A tile saw's motor unit tilts by 45 degrees in a fork, and this stud is its front pivot. From the fork cheek's inner face, where the motor unit's pad lies, the cheek is 7 mm thick with a reamed 18 mm bore, and the pad has an M16 x 1.5 thread usable to 19 mm deep; outside, a scale 0.8 mm thick surrounds the bore from 17 mm radius outwards, and a flat pointer, held by an M6 screw, must turn with the motor unit and pass over the scale. The stud carries up to 100 N across its axis, must leave the cheek free to turn, stands in spray, and is needed 4,000 times a year.

Since the pointer has to follow the motor unit, the stud is screwed fast into that unit and turns in the cheek. The pointer is then simply screwed to the stud's head.

The journal is 17.96 mm in diameter and 7.6 mm long. Its inner shoulder seats on the pad round the thread, so the stud can be tightened hard while the head stays 0.6 mm clear of the 7 mm cheek. Without that extra length, tightening would pinch the cheek.

Between journal and thread, a neck 14 mm in diameter and 3 mm long lets the thread run out and the shoulder seat squarely. The stud reaches 19 mm into the pad.

It is turned from 22 mm hexagon bar, so the head needs no milling. Its corners reach 12.7 mm from the axis, inside the scale. The head is 5 mm thick, which carries the pointer 4.8 mm above the scale. Stainless 303 machines well and resists the spray. An M6 thread, 11 mm deep, takes the pointer's screw.

The model, in FreeCAD:

```python
"""Pivot stud. z = 0 is the head's face toward the cheek; z runs into the motor unit, whose pad lies at z = STUD_JOURNAL."""

import math
import FreeCAD as App
import Part
from FreeCAD import Vector

STUD_HEX = 22
STUD_HEAD = 5
STUD_D = 18
STUD_JOURNAL = 7.6
STUD_THREAD = 19

STUD_END = STUD_JOURNAL + STUD_THREAD
STUD = [(STUD_D / 2 - 0.02, 0), (STUD_D / 2 - 0.02, STUD_JOURNAL), (7, STUD_JOURNAL), (7, STUD_JOURNAL + 3), (8, STUD_JOURNAL + 3), (8, STUD_END - 1), (7, STUD_END)]

# M6 pointer hole, tapped from the head's outer face
TAP = 6
PITCH = 1
TAP_DEPTH = 11
DRILL_R = (TAP - PITCH) / 2
DRILL_DEPTH = TAP_DEPTH + 3 * PITCH


def turned(profile, z=0):
    """Solid of revolution about the z axis from (radius, height) points, heights counted from z."""
    points = [Vector(r, 0, z + h) for r, h in profile]
    face = Part.Face(Part.makePolygon(points + points[:1]))
    return face.revolve(Vector(0, 0, 0), Vector(0, 0, 1), 360)


hex_r = STUD_HEX / math.sqrt(3)
corners = [
    Vector(hex_r * math.cos(math.radians(60 * i)), hex_r * math.sin(math.radians(60 * i)), -STUD_HEAD)
    for i in range(6)
]
head = Part.Face(Part.makePolygon(corners + corners[:1])).extrude(Vector(0, 0, STUD_HEAD))

stud = turned([(0, 0), *STUD, (0, STUD_END)])

pointer_hole = turned(
    [
        (0, -1),
        (TAP / 2, -1),
        (TAP / 2, TAP_DEPTH),
        (DRILL_R, TAP_DEPTH),
        (DRILL_R, DRILL_DEPTH),
        (0, DRILL_DEPTH + 0.6 * DRILL_R),
    ],
    -STUD_HEAD,
)

result = head.fuse(stud).cut(pointer_hole).removeSplitter()
Part.show(result)
```
